An infrared range sensor behind a dark window sees its own light reflected by the pane. Please design the piece that stops this, for 6,000 sensors a year.

Datum: the middle of the sensor's front face. The sensor is 4.9 mm wide, 2.5 mm high and stands 1 mm off its circuit board. Its emitter and receiver lie about 1.5 mm to either side of the middle, and each needs a free cone of 25°. The window's inner face crosses the sensor's axis 5.4 mm ahead and leans 29.5° from square, with its top further away. Your piece passes through a hole in the wall behind the window, 11 mm wide and 8.8 mm high, centred on the axis.

The gap varies by about 0.1 mm from robot to robot, and no light may pass between the two sides. It must not push the board out of place. The board stands in two slotted posts, and their play lets the sensor move back by about 0.2 mm.

Light has to be blocked all the way to the pane, so the piece must touch it whatever the gap. I mould it in black TPE and make it 5.8 mm long on the axis, 0.4 mm more than the gap. The board can move back by 0.2 mm in its posts, so a hood only 0.2 mm longer than the gap may just touch the pane, and the 0.1 mm variation can open a slit for light. At 5.8 mm the board rests against the backs of its slots, and the window presses the hood by about 0.2 mm, which covers the variation with little force on the board.

Inside are two separate chambers, each 2.2 mm square at the sensor, with a 0.9 mm web between emitter and receiver. Their outer walls flare by 13°, half the 25° cone and a little more, so they don't clip the beam. The outside flares equally from 7 × 4.6 mm and stays inside the 11 × 8.8 mm hole.

The front end is cut at 29.5° to lie flat on the pane. At the back, two 1 mm lips straddle the sensor's long sides and place the hood up and down; it is bonded there. Nothing places it sideways, so the lips, which are as long as the sensor, must be set with their ends flush with the sensor's before the bond sets. The flare lets the mould open without slides.

CAD program (CadQuery, mm):

```python
"""Nose barrier."""

import math
import cadquery as cq

SENSOR_L, SENSOR_W, SENSOR_H = 4.9, 2.5, 1
BARRIER, BARRIER_L, BARRIER_EYE, BARRIER_WEB, BARRIER_FLARE = (7, 4.6), 5.8, 2.2, 0.9, 13  # a rubber hood, 0.4 longer than the gap to the window with the board in mid-slot: the board backs away by 0.2, and the window presses the rest
NOSE_LEAN = 29.5
SIDES = (1, -1)


def tan(degrees):
    return math.tan(math.radians(degrees))


def oblong(length, width, radius, x=0, z=0):
    """A rectangle with rounded corners, centred on (x, 0) at height z."""
    return cq.Sketch().rect(length, width).vertices().fillet(radius).moved(cq.Location((x, 0, z)))


lean = NOSE_LEAN

# Parts the emitter's light from the receiver's all the way to the window; two lips straddle the sensor
reach, web = 2 * BARRIER_L, BARRIER_WEB / 2
more = reach * tan(BARRIER_FLARE)
barrier = (
    cq.Workplane("XY")
    .placeSketch(
        oblong(BARRIER[0], BARRIER[1], 1),
        oblong(BARRIER[0] + 2 * more, BARRIER[1] + 2 * more, 1, z=reach),
    )
    .loft(ruled=True)
)

lip_w = (BARRIER[1] - SENSOR_W) / 2
shrink = SENSOR_H * tan(3)
inner, outer = web - reach * tan(1), web + BARRIER_EYE + more
for s in SIDES:
    lip = (
        cq.Workplane("XY", origin=(0, s * (SENSOR_W + lip_w) / 2, 0))
        .rect(SENSOR_L, lip_w)
        .workplane(offset=-SENSOR_H)
        .rect(SENSOR_L - 2 * shrink, lip_w - 2 * shrink)
        .loft(ruled=True)
    )
    eye = (
        cq.Workplane("XY")
        .placeSketch(
            oblong(BARRIER_EYE, BARRIER_EYE, 0.4, x=s * (web + BARRIER_EYE / 2)),
            oblong(outer - inner, BARRIER_EYE + 2 * more, 0.4, x=s * (inner + outer) / 2, z=reach),
        )
        .loft(ruled=True)
    )
    barrier = barrier.union(lip).cut(eye)

window = cq.Plane(origin=(0, 0, BARRIER_L), xDir=(1, 0, 0), normal=(0, -tan(lean), 1))
barrier = barrier.cut(cq.Workplane(window).rect(2 * reach, 2 * reach).extrude(reach))

result = barrier
```
